- Carries one end of a control cabinet's glazed door and limits its swing; the same part serves above and below.
- Datum: the hinge axis; x toward the front, y toward the cabinet's near side.
- The cabinet's steel floor and roof end at x = -16 and y = 12.
- The door is 20 mm deep with the axis at mid-depth, and 596 mm wide. It turns on 8 mm spring pins that are pressed into the lug.
- The door must stop at 110° against a second such pin.
- Load: the door's 17 kg, plus 300 N from someone leaning on it, straight down at the pin.
- Indoors; the finish matches the black cabinet. 24 a year.

The stop pin's place follows from the door. Its centre must lie half the door's depth plus half a pin, 10 + 4 = 14 mm, from the plane through the axis. I set it 25 mm along the door. Turned to 110°, that is x = 18.7, y = 21.7, so the lug reaches out to 32 mm both ways and keeps at least 6 mm round the hole.

Behind the axis a tongue runs back to x = -70. It overlaps the cabinet's floor or roof by 54 mm, is welded there, and stays within the cabinet's side.

I cut it from 6 mm S235. About 470 N at the pin, 16 mm from the cabinet's edge, bends a section some 50 mm wide to 25 MPa. Both holes are 8 mm for the pressed pins. Only the lower lug gets a stop pin, but one shape avoids mixing them up.

The part in OpenSCAD (millimetres):

```openscad
// Hinge lug.

$fn = 96;
eps = 0.01;

DOOR_T = 20;
DOOR_SWING = 110;
DOOR_PIN = 8;
LUG_T = 6;

DOOR_STOP = let (x = (DOOR_T + DOOR_PIN) / 2, y = -25)
    [x * cos(DOOR_SWING) - y * sin(DOOR_SWING),
     x * sin(DOOR_SWING) + y * cos(DOOR_SWING)];

function unit(v) = v / norm(v);

// Arc of radius p[2] in the outer corner p, between its neighbours a and b, counterclockwise.
function corner(a, p, b) =
    let (
        tip = [p[0], p[1]],
        u = unit([a[0], a[1]] - tip),
        w = unit([b[0], b[1]] - tip),
        angle = acos(u * w),
        centre = tip + unit(u + w) * p[2] / sin(angle / 2),
        start = atan2(u[0], -u[1]),
        turn = 180 - angle,
        steps = ceil($fn * turn / 360)
    )
    [for (i = [0:steps]) centre + p[2] * [cos(start + turn * i / steps), sin(start + turn * i / steps)]];

// An outline through points [u, v] or [u, v, corner radius].
module outline(points) {
    n = len(points);
    polygon([
        for (i = [0:n - 1])
            each len(points[i]) == 3
                ? corner(points[(i + n - 1) % n], points[i], points[(i + 1) % n])
                : [points[i]]
    ]);
}

module drill(places, diameter, depth) {
    for (p = places)
        translate([p[0], p[1], -eps])
            cylinder(d = diameter, h = depth + 2 * eps);
}

difference() {
    linear_extrude(height = LUG_T)
        outline([[-70, -40], [12, -40, 10], [32, 12, 10], [32, 32, 10], [0, 32, 10], [-20, 6], [-70, 6]]);
    drill([[0, 0], DOOR_STOP], DOOR_PIN, LUG_T);
}
```
